Two identical jaws grip the cord behind a plug, so that a pull never reaches the terminals. Datum: the cord's axis, with x outward through the jaw and y across it.

- Two M4 x 40 screws at y = ±25.5 mm join the jaws, in opposite directions: each jaw takes one head (8 mm wide, 3.1 high) and one hexagon nut (7 mm across flats, 3.2 thick) that must not turn or drop out.
- Ears between the jaws: 13 mm thick, so a closed jaw starts at x = 6.5.
- Cords gripped directly: 21 to 31.8 mm.
- Thinner cords: a liner 16 x 17 mm, its back of radius 16 mm, deepest at x = 9.4; a 2.9 mm tapping screw holds it and reaches x = 21.
- Cord pull: 50 N per jaw.
- 60,000 a year.

Since the screws run in opposite directions, one shape serves both sides: a round head pocket at one end and a nut pocket at the other.

The head sits at x = 14.5 and the nut at 10.5. The jaws can then open to 32.1 mm between their cradles with 1.7 mm of thread still in each nut. The nut stands on a 4 mm floor, and six small crush ribs hold it.

The cradle has the liner's 16 mm radius and bottoms at 9.4 mm, so closed jaws leave 18.8 mm, less than the thinnest bare cord. Pockets cored from the cord's side keep the walls thin and leave two ribs across the cradle. The end walls are cut 1 mm lower, so the ribs bite first.

It is injection moulded in PBT-GF30 for stiffness between the screws, with a straight pull.

CAD program (FreeCAD, mm):

```python
"""Clamp jaw. x points away from the cord."""

import math

import FreeCAD as App
import Part
from FreeCAD import Vector

DRAFT = 0.5
PLAY = 0.2
WALL = 3.2
RETAINER_SCREW_D = 2.9
EAR_W = 13
JAW_W, JAW_H, JAW_END, JAW_CROWN, JAW_WALL = 23.5, 65, 20, 24.5, 2.5
CLAMP_SCREW_Y = 25.5
CLAMP_HOLE = 4.5
HEAD_SEAT, HEAD_POCKET, NUT_SEAT, NUT_W, NUT_T = 14.5, 8.8, 10.5, 7, 3.2
CRUSH, CRUSH_R = 0.15, 0.5  # ribs that give as the nut is pressed in
CRADLE_X, CRADLE_R, GRIP_Z = 9.4, 16, 4.8  # grips cords of 21 to 31.8
LINER_SCREW_D = RETAINER_SCREW_D
POCKET_L, POCKET_PITCH, SLIT_W = 14, 23, 3  # coring of the jaw

X, Z = Vector(1, 0, 0), Vector(0, 0, 1)


def rounded_rectangle(centre, length, width, radius):
    """Wire across x, with its length along y."""
    a, b = length / 2, width / 2
    c, d = a - radius, b - radius
    m = radius * (1 - math.sqrt(0.5))

    def p(y, z):
        return centre + Vector(0, y, z)

    edges = [
        Part.LineSegment(p(-c, -b), p(c, -b)),
        Part.Arc(p(c, -b), p(a - m, m - b), p(a, -d)),
        Part.LineSegment(p(a, -d), p(a, d)),
        Part.Arc(p(a, d), p(a - m, b - m), p(c, b)),
        Part.LineSegment(p(c, b), p(-c, b)),
        Part.Arc(p(-c, b), p(m - a, b - m), p(-a, d)),
        Part.LineSegment(p(-a, d), p(-a, -d)),
        Part.Arc(p(-a, -d), p(m - a, m - b), p(-c, -b)),
    ]
    return Part.Wire([e.toShape() for e in edges])


def tapered_block(centre, length, width, radius, height, taper):
    """Rounded block along +x that narrows by the taper."""
    inset = height * math.tan(math.radians(taper))
    bottom = rounded_rectangle(centre, length, width, radius)
    top = rounded_rectangle(
        centre + X * height, length - 2 * inset, width - 2 * inset, radius - inset
    )
    return Part.makeLoft([bottom, top], True, True)


def tapered_pin(x, y, radius, height, taper):
    """Round pin along +x that narrows by the taper."""
    end_radius = radius - height * math.tan(math.radians(taper))
    return Part.makeCone(radius, end_radius, height, Vector(x, y, 0), X)


def jaw_pockets():
    # they leave two grip ribs across the cradle
    ellipse = Part.Ellipse(
        Vector(0, 0.75 * JAW_H, -JAW_W),
        Vector(JAW_CROWN - WALL, 0, -JAW_W),
        Vector(0, 0, -JAW_W),
    )
    core = Part.Face(Part.Wire([ellipse.toShape()])).extrude(Z * (2 * JAW_W))
    slit_z = (JAW_W - 2 * JAW_WALL - SLIT_W) / 2
    pockets = []
    for side in (-1, 1):
        pockets.append(tapered_block(
            Vector(EAR_W / 2, 0, side * slit_z),
            JAW_H - 2 * WALL, SLIT_W, 1, JAW_CROWN, DRAFT,
        ))
        pockets.append(tapered_block(
            Vector(EAR_W / 2, side * POCKET_PITCH / 2, 0),
            POCKET_L, 2 * GRIP_Z - JAW_WALL, 1, JAW_CROWN, DRAFT,
        ))
    return [pocket.common(core) for pocket in pockets]


face, half = EAR_W / 2, JAW_H / 2
jaw = tapered_block(Vector(face, 0, 0), JAW_H, JAW_W, 2.5, JAW_CROWN, 1)
crown = Part.Arc(
    Vector(JAW_END, -half, -JAW_W),
    Vector(JAW_CROWN, 0, -JAW_W),
    Vector(JAW_END, half, -JAW_W),
).toShape()
sides = Part.makePolygon([
    Vector(JAW_END, half, -JAW_W),
    Vector(0, half + 1, -JAW_W),
    Vector(0, -half - 1, -JAW_W),
    Vector(JAW_END, -half, -JAW_W),
])
outline = Part.Face(Part.Wire([crown] + sides.Edges))
jaw = jaw.common(outline.extrude(Z * (2 * JAW_W)))
crown_face = max(jaw.Faces, key=lambda f: f.CenterOfMass.x)
jaw = jaw.makeFillet(1.2, crown_face.Edges)

for pocket in jaw_pockets():
    jaw = jaw.cut(pocket)

for radius, height, z in (
    (CRADLE_R + 1, 3 * JAW_WALL, JAW_W / 2),
    (CRADLE_R + 1, 3 * JAW_WALL, -JAW_W / 2),
    (CRADLE_R, JAW_W, 0),
):
    base = Vector(CRADLE_X - CRADLE_R, 0, z - height / 2)
    cradle = Part.makeCylinder(radius, height, base, Z)
    jaw = jaw.cut(cradle.rotated(base, Z, 180))  # keeps the seam out of the jaw

for y in (-CLAMP_SCREW_Y, CLAMP_SCREW_Y):
    jaw = jaw.cut(tapered_pin(face, y, CLAMP_HOLE / 2, JAW_CROWN, -DRAFT))
# pilot hole for the liner's screw
jaw = jaw.cut(
    tapered_pin(face, 0, 0.44 * LINER_SCREW_D, JAW_CROWN - JAW_WALL - face, DRAFT)
)
jaw = jaw.cut(
    tapered_pin(HEAD_SEAT, -CLAMP_SCREW_Y, HEAD_POCKET / 2, JAW_CROWN - HEAD_SEAT, -1)
)

sections = []
for height in (0, JAW_CROWN - NUT_SEAT):
    grow = height * math.tan(math.radians(1))
    x = NUT_SEAT + NUT_T + height
    a = NUT_W / 2 + PLAY + grow
    b = (HEAD_POCKET - PLAY) / 2 + grow
    sections.append(Part.makePolygon([
        Vector(x, CLAMP_SCREW_Y + y, z)
        for y, z in ((-a, -b), (a, -b), (a, b), (-a, b), (-a, -b))
    ]))
jaw = jaw.cut(Part.makeLoft(sections, True, True))

nut_centre = Vector(NUT_SEAT, CLAMP_SCREW_Y, 0)
corner_r = (NUT_W + PLAY) / 2 / math.cos(math.radians(30))
corners = [
    nut_centre + Vector(0, math.cos(t), math.sin(t)) * corner_r
    for t in [math.radians(30 + 60 * i) for i in range(6)]
]
nut = Part.Face(Part.makePolygon(corners + corners[:1])).extrude(X * NUT_T)
rib = Part.makeCylinder(
    CRUSH_R, NUT_T, nut_centre + Vector(0, NUT_W / 2 - CRUSH + CRUSH_R, 0), X
)
for i in range(6):
    nut = nut.cut(rib.rotated(nut_centre, X, 60 * i))
jaw = jaw.cut(nut)

result = jaw
Part.show(result)
```
